The rod for a knee damper, 250 a year. The datum is the piston's upper face, with the rod running up from it.

The piston is 11 mm thick with an M8 × 1 thread through it. At the other end an eye, whose face lies at 71 mm, has an M8 × 1 thread 12.5 deep; its pin's axis is 22 mm further on. Between them the rod slides through a urethane seal, a guide bush and a wiper, all for a 10 mm rod. They touch it from 5.6 to 25.6 mm when it is drawn out, and from 49.1 to 69.1 when it is in. They are slid on over the eye's end.

It is pushed with up to 7.85 kN, at each step for years. Below the seal is oil at up to 80 °C; above it, damp air and dust.

Buckling isn't the limit here. Pinned over the 93 mm from piston to eye, a 10 mm steel rod would buckle only above 100 kN. The tightest section is the 6.6 mm thread relief at each end: 7,850 / 34.2 mm² = 230 MPa, which calls for a strong steel.

The rod is turned from pre-hardened 42CrMo4, ground to 9.93 mm, hard chromed, and ground again to 9.98 mm over the chrome, because the seals need a hard, smooth surface that damp air doesn't pit. That leaves 0.025 mm of chrome, and the rod still slides in its 10 mm guide bush.

The plain part is 71 mm long. Its last 1.5 mm taper to 8.9, so the seal slips on without a cut; the taper starts at 69.5, just beyond the wiper's furthest reach.

Each end has an 11 mm stud with a 2 mm relief at the shoulder, so both neighbours seat squarely.

CAD program (FreeCAD, mm):

```python
"""Piston rod."""

import FreeCAD as App
import Part
from FreeCAD import Vector

ROD_D = 10
ROD_L = 71
ROD_STUD = 11
PISTON_L = 11
ROD_OUTSIDE = [(6.6, -PISTON_L), (8, 0.7 - PISTON_L), (8, 0), (ROD_D - 0.02, 0), (ROD_D - 0.02, ROD_L - 1.5), (ROD_D - 1.1, ROD_L), (8, ROD_L), (8, ROD_L + ROD_STUD - 0.7), (6.6, ROD_L + ROD_STUD)]
ROD_RELIEFS = [(6.6, -2, 0), (6.6, ROD_L, ROD_L + 2)]


def half_section(rows):
    """A turned outline, closed along its axis."""
    points = [Vector(d / 2, 0, z) for d, z in rows]
    start = Vector(0, 0, points[0].z)
    end = Vector(0, 0, points[-1].z)
    return Part.Face(Part.makePolygon([start] + points + [end, start]))


def groove(root, z0, z1, rim=60):
    """A groove between two diameters."""
    base = Vector(0, 0, z0)
    outer = Part.makeCylinder(rim / 2, z1 - z0, base)
    return outer.cut(Part.makeCylinder(root / 2, z1 - z0, base))


rod = half_section(ROD_OUTSIDE).revolve(Vector(0, 0, 0), Vector(0, 0, 1), 360)
for relief in ROD_RELIEFS:
    rod = rod.cut(groove(*relief))

result = rod.removeSplitter()
Part.show(result)
```
